Design the gear that takes a servo motor's drive to the swivel axis of a robot. Distances run from the motor's flange face, along its shaft.

- Shaft: 19 mm, ending at 35 mm, with a 6 mm key 22 long and an M6 thread in its end. A 25 mm collar on it ends at 6 mm.
- Mating gear: module 1.5, 87 teeth, 20°, no profile shift, hardened. Its teeth lie from 27 to 39 mm, and its axis is 84 mm from the motor's.
- The motor goes in with the gear already on it, through a 46 mm hole.
- A reducer lies at 52 mm; the end fastening must stay clear of it.
- Torque 9.5 N·m at peak, in both directions, at up to 4,900 rpm, in grease.
- Yearly need: 300.

The 84 mm centre distance fixes the tooth count: 2 × 84 / 1.5 - 87 = 25. The tips are 40.5 mm across and pass the 46 mm hole.

The teeth are 14 mm wide against the mate's 12, so 1 mm of axial error each way costs no contact. Peak tooth force is 9.5 / 0.01875 = 507 N, or about 83 MPa in bending. Wear at 4,900 rpm matters more, so I use 16MnCr5, hobbed and case-hardened, with the bore ground afterwards to run true.

A 30 mm hub carries the gear back to the motor's collar. The whole part is 34 mm long and ends at 40 mm, 5 mm past the shaft, so a washer and M6 screw pull it against the collar. With a 4 mm washer and 6 mm head the stack ends at 50 mm, 2 mm clear of the reducer. The broached keyway leaves 4.2 mm under the tooth roots.

CAD program (build123d, mm):

```python
"""J1 pinion. z = 0 is its toothed end, 40 mm from the motor's flange face; +z points back to the motor."""

import math
from typing import NamedTuple
from build123d import *

LEAD_IN = 0.5


class Gear(NamedTuple):
    module: float
    teeth: int
    shift: float
    span: tuple  # the teeth run from z to z
    backlash: float = 0.06

    @property
    def pitch_d(self):
        return self.module * self.teeth

    @property
    def tip_d(self):
        return self.module * (self.teeth + 2 + 2 * self.shift)


class Servo(NamedTuple):
    """An AC servo with brake and absolute encoder."""
    frame: float
    pilot: tuple  # diameter, height
    pcd: float
    screw: int
    flange: float
    stator: float  # from the flange face
    brake: float
    cap: tuple  # diameter, length
    shaft: tuple  # diameter, length from the flange face
    key: tuple  # width, length
    end_tap: int
    plug: float
    watts: int
    torque: float
    grams: int


def up(z, x=0, y=0):
    return Plane((x, y, z), x_dir=(1, 0, 0), z_dir=(0, 0, 1))


def polar(r, degrees):
    return r * math.cos(math.radians(degrees)), r * math.sin(math.radians(degrees))


J1_SERVO = Servo(110, (95, 5), 130, 8, 12, 96, 38, (76, 28), (19, 35), (6, 22), 6, 20, 1000, 3.18, 5200)
J1_PINION = Gear(1.5, 25, 0, (0, 14))
J1_PINION_L = 34
J1_PINION_BLANK = [(J1_SERVO.shaft[0], 0, LEAD_IN), (J1_PINION.tip_d, 0, LEAD_IN), (J1_PINION.tip_d, J1_PINION.span[1], LEAD_IN), (30, J1_PINION.span[1]), (30, J1_PINION_L, LEAD_IN), (J1_SERVO.shaft[0], J1_PINION_L, LEAD_IN)]
J1_KEYWAY = J1_SERVO.shaft[0] / 2 + 2.8


def rounded(corners):
    """A sketch through corners (u, v) or (u, v, radius)."""
    with BuildSketch() as sketch:
        with BuildLine():
            Polyline(*[c[:2] for c in corners], close=True)
        make_face()
        for u, v, *radius in corners:
            if radius:
                fillet(sketch.vertices().sort_by_distance((u, v, 0))[0], radius[0])
    return sketch.sketch


def chamfered(profile):
    """The corners (r, z) of a closed turned profile whose points are (d, z) or (d, z, chamfer)."""
    points, out = [Vector(p[0] / 2, p[1]) for p in profile], []
    for k, p in enumerate(profile):
        ways = [(points[(k + step) % len(points)] - points[k]).normalized() * p[2] for step in (-1, 1)] if len(p) > 2 else [Vector()]
        out += [(round((points[k] + way).X, 4), round((points[k] + way).Y, 4)) for way in ways]
    return out


def turned(profile):
    """The solid of a closed profile about z."""
    with BuildPart() as part:
        revolve(Plane.XZ * rounded(chamfered(profile)), Axis.Z)
    return part.part


def block(x, y, z, mode=Mode.ADD):
    """A box between the limits along x, y and z."""
    with Locations((sum(x) / 2, sum(y) / 2, sum(z) / 2)):
        Box(abs(x[1] - x[0]), abs(y[1] - y[0]), abs(z[1] - z[0]), mode=mode)


def keyway(width, reach, z0, z1):
    """A hub's keyway toward +x."""
    block((0, reach), (-width / 2, width / 2), (z0, z1), Mode.SUBTRACT)


def flank(module, teeth, shift, backlash, addendum=1):
    """One involute flank from root to tip, as (radius, angle from the tooth's middle)."""
    alpha, r = math.radians(20), module * teeth / 2
    base, root, tip = r * math.cos(alpha), r + module * (shift - 1.25), r + module * (shift + addendum)
    half = (module * (math.pi / 2 + 2 * shift * math.tan(alpha)) - backlash) / (2 * r) + math.tan(alpha) - alpha
    low = max(base, root)
    radii = [low + (tip - low) * (k / 3) ** 1.3 for k in range(4)]
    return [(root, half)] * (root < base) + [(q, half - math.tan(a := math.acos(min(base / q, 1))) + a) for q in radii]


def cut_teeth(gear):
    """Cuts the gaps of a spur gear into its blank; a tooth stands on +x."""
    side, step = flank(gear.module, gear.teeth, gear.shift, gear.backlash), math.tau / gear.teeth
    left, right = ([(q * math.cos(t), q * math.sin(t)) for q, a in side for t in [turn(a)]] for turn in (lambda a: a, lambda a: step - a))
    with BuildSketch(up(gear.span[0])) as gaps:
        with BuildLine() as gap:
            for points in (left, right):
                Spline(*points[-4:])
                if len(points) > 4:
                    Line(*points[:2])
            Line(left[0], right[0])
            Polyline(left[-1], polar(gear.tip_d / 2 + gear.module, 180 / gear.teeth), right[-1])
        with PolarLocations(0, gear.teeth):
            add(Face(gap.wire()))
    extrude(gaps.sketch, gear.span[1] - gear.span[0], dir=(0, 0, 1), mode=Mode.SUBTRACT)


with BuildPart() as part:
    add(turned(J1_PINION_BLANK))
    keyway(J1_SERVO.key[0], J1_KEYWAY, 0, J1_PINION_L)
    cut_teeth(J1_PINION)

result = part.part
```
